Closes the grease-filled wrist gear case at the back of a robot's forearm; 400 a year. Keep it light.

Datum: the joint face, z = 0, and the forearm axis, z rearward. The case's outline is a 106 radius with three 39 radius lobes, centred 90 out at 48°, 90° and 132°. It has M5 threads 94 out at 0°, 180°, 225°, 270° and 315°, and 8 mm pins 93 out at 208° and 332°.

Inside, a 141 mm wheel reaches z = 29, and a pinion's screw at the 132° lobe reaches z = 40. On the axis, a 30 × 7 ball bearing must be held from z = 42 to 49, stopping two shafts from creeping rearward; the inner one ends at z = 52. Outside, on the same axis, a hose swivel screws in by M12 × 1.5, 10 long. Grease must not escape there.

This is a shallow aluminium dish with local bulges, which suits a sand casting in A356: light, and free in shape.

The roof's inside lies at z = 35. That clears the wheel by 6 mm but not the pinion's screw at 40, so a raised lobe covers that corner instead of the whole cap growing taller. The lobe's inside lies at z = 46, 6 mm above the screw, and its top at 52. With its top at 75 it would weigh about 0.1 kg more, for nothing. A second raised part, round the axis, carries the bearing. Walls are about 6 mm.

The bearing seat is bored 0.02 mm over size, so the cap pushes on by hand without loading the balls. Its floor at z = 49 holds the shafts. Seat, joint face and pin holes are cut from inside in one set-up, which keeps the bearing on the shafts' axis. The facing cut round the seat's mouth is 46 mm wide, because the cast boss ends 42.6 mm across: a 42 mm cut would leave a fin 0.3 mm thick that could break off into the gears.

The swivel's thread is blind. About 3 mm of metal remains between its end and the room for the shaft, so grease has no way out. That holds only if the hole ends flat, as drawn: a common drill's point would run 3 mm deeper and all but break through. It must be finished with a flat-ended 10.5 mm cutter, no deeper than z = 56.

Nine screws sit in deep counterbores on bosses. The five that the case has threads for don't clamp the joint above the axis: from the 0° screw over the three lobes to the 180° one, some 385 mm would lie on sealant alone, against about 80 mm between the others, and grease could leak there. So the cap takes four more M5 screws: 111 out at 69° and 111°, where they pass between the pinions, and 99 out at 24° and 156°, where they pass below the outer two. The longest stretch between screws is about 105 mm. The case's designer is asked for four M5 threads to match, on bosses 21 mm across, which clear the pinions by 7 mm. The case must have them before the cap is made: without them, the cap's holes at 69° and 111° would stand open to the grease. In the cap, the boss at 156° runs up to the roof of the pinion's lobe, or its counterbore would cut into the lobe and let grease out.

The model, in FreeCAD:

```python
"""Rear cap. Closes the wrist drives' grease on sealant.
Here z is 349 more than in the brief: the joint face lies at z = CASE_END."""

import math
import FreeCAD as App
import Part
from FreeCAD import Vector

DRAFT = 1.5
STOCK = 2
PUSH = 0.02  # the seat of the ball bearing's outer ring goes together by hand, so that no press bears on the balls
CLEAR = {3: 3.4, 4: 4.5, 5: 5.5, 6: 6.6, 8: 9, 10: 11, 12: 13.5, 16: 17.5}
SINK = {4: 8, 5: 10, 6: 11, 8: 15, 10: 18, 12: 20, 16: 26}  # counterbores for ISO 4762 heads
AXIS = [(0, 0)]


def polar(radius, angle, centre=(0, 0)):
    return centre[0] + radius * math.cos(math.radians(angle)), centre[1] + radius * math.sin(math.radians(angle))


def heading(a, b):
    return math.degrees(math.atan2(b[1] - a[1], b[0] - a[0]))


END_BEARING_OUTSIDE, END_BEARING_WIDTH = 30, 7  # 61903
CASE_END = 349
CASE_RADIUS = 106
WRIST_CENTRES = 1.5 * (28 + 92) / 2
WRIST_ANGLE = {4: 90, 5: 48, 6: 132}
WRIST_MOTOR = {n: polar(WRIST_CENTRES, a) for n, a in WRIST_ANGLE.items()}
CASE = [(0, 0, CASE_RADIUS), *((*at, 39) for at in WRIST_MOTOR.values())]
CASE_DOWELS = [polar(93, a) for a in (208, 332)]
CAP_SCREWS = [polar(94, a) for a in (0, 180, 225, 270, 315)]
CAP_SCREWS += [polar(r, a) for r, a in ((99, 24), (111, 69), (111, 111), (99, 156))]  # between and below the pinions; the case needs threads to match
CAP_Z, CAP_LOBE_Z, END_SEAT = 390, 424, 391  # the bearing there holds both inner shafts toward the rear
PINION_LOBE_Z = 401  # its inside lies 6 lower, and 6 above the long pinion's screw
SHAFT_6_END = 401


def hull(circles, grow=0, z=0):
    """The outline that a belt takes round circles (x, y, r)."""
    ring = []
    for k in range(720):
        x, y = polar(1, k / 2 + 0.1)
        outermost = max(circles, key=lambda c: c[0] * x + c[1] * y + c[2])
        if outermost not in ring[-1:]:
            ring.append(outermost)
    ring = ring[:-1] if ring[0] == ring[-1] else ring
    pairs = list(zip(ring, ring[1:] + ring[:1]))
    normals = [heading(a, b) - math.degrees(math.acos((a[2] - b[2]) / math.dist(a[:2], b[:2]))) for a, b in pairs]
    edges = []
    for k, (a, b) in enumerate(pairs):
        start, end = normals[k - 1], normals[k - 1] + (normals[k] - normals[k - 1]) % 360
        p, q, r = [Vector(*polar(a[2] + grow, t, a), z) for t in (start, (start + end) / 2, end)]
        edges.append(Part.Arc(p, q, r).toShape())
        edges.append(Part.LineSegment(r, Vector(*polar(b[2] + grow, end, b), z)).toShape())
    return Part.Wire(edges)


def pad(circles, grow, z0, z1, edge, draft):
    """The hull at z0, narrowing toward z1, where its edge is rounded."""
    inset = (z1 - z0) * math.tan(math.radians(draft))
    solid = Part.makeLoft([hull(circles, grow, z0), hull(circles, grow - inset, z1)], True, True)
    return solid.makeFillet(edge, [e for e in solid.Edges if abs(e.CenterOfMass.z - z1) < 1e-3])


def bosses(spots, radius, z0, z1):
    """Round bosses from z0 down to z1, narrowing toward z1."""
    height = z0 - z1
    end = radius - height * math.tan(math.radians(DRAFT))
    return [Part.makeCone(radius, end, height, Vector(x, y, z0), Vector(0, 0, -1)) for x, y in spots]


def bore(part, spots, d, mouth, floor, lead=0):
    """Holes from mouth to floor, with a lead-in chamfer."""
    way = Vector(0, 0, math.copysign(1, floor - mouth))
    for x, y in spots:
        at = Vector(x, y, mouth)
        part = part.cut(Part.makeCylinder(d / 2, abs(floor - mouth), at, way))
        if lead:
            part = part.cut(Part.makeCone(d / 2 + lead, d / 2, lead, at, way))
    return part


def tap(part, spots, d, mouth, floor, pitch):
    """Blind threads, drilled two and a half pitches deeper."""
    part = bore(part, spots, d, mouth, floor)
    return bore(part, spots, d - pitch, floor, floor + math.copysign(2.5 * pitch, floor - mouth))


def counterbore(part, spots, d, mouth, seat, floor):
    part = bore(part, spots, SINK[d], mouth, seat)
    return bore(part, spots, CLEAR[d], seat, floor)


CAP_LOBES = [[(*WRIST_MOTOR[6], 34), (-51, 6, 41)], [(0, 0, 28), (0, -52, 38)]]  # over the long pinion, and round the end bearing


def rear_cap_body():
    body = pad(CASE, -1, CASE_END - STOCK, CAP_Z, 14, 4)
    body = body.fuse(pad(CAP_LOBES[0], 0, CAP_Z - 12, PINION_LOBE_Z, 6, 6)).removeSplitter()
    return body.fuse(pad(CAP_LOBES[1], 0, CAP_Z - 12, CAP_LOBE_Z - 4, 4, 4)).removeSplitter()


def rear_cap_core():
    core = pad(CASE, -7, CASE_END - STOCK, CAP_Z - 6, 8, 4)
    core = core.fuse(pad([CAP_LOBES[0][0], (-55, 5, 37)], -6, CAP_Z - 12, PINION_LOBE_Z - 6, 3, 6)).removeSplitter()
    core = core.fuse(pad([(0, 0, 25), (0, -52, 38)], -6, CAP_Z - 12, CAP_LOBE_Z - 12, 3, 4)).removeSplitter()
    core = core.cut(bosses(CAP_SCREWS + CASE_DOWELS, 10.5, PINION_LOBE_Z, CASE_END - 21))  # past the lobe's roof, so that no counterbore opens into the lobe
    return core.cut(bosses(AXIS, 22, CAP_LOBE_Z - 8, END_SEAT - STOCK))


floor = END_SEAT + END_BEARING_WIDTH
cap = rear_cap_body().cut(rear_cap_core())
cap = cap.cut(Part.makeBox(400, 400, STOCK, Vector(-200, -200, CASE_END - STOCK)))
cap = counterbore(cap, CAP_SCREWS, 5, CAP_LOBE_Z, CASE_END + 25, CASE_END)
cap = bore(cap, CASE_DOWELS, 8, CASE_END, CASE_END + 13, 0.5)
cap = bore(cap, AXIS, END_BEARING_OUTSIDE + 16, CAP_Z - 6, END_SEAT)  # wider than the cast boss, so that no fin is left
cap = bore(cap, AXIS, END_BEARING_OUTSIDE + PUSH, END_SEAT, floor, 0.5)
cap = bore(cap, AXIS, END_BEARING_OUTSIDE - 5, floor, SHAFT_6_END + 1)
cap = tap(cap, AXIS, 12, CAP_LOBE_Z - 4, CAP_LOBE_Z - 15, pitch=1.5)  # blind: it only carries the hose swivel

result = cap.removeSplitter()
Part.show(result)
```
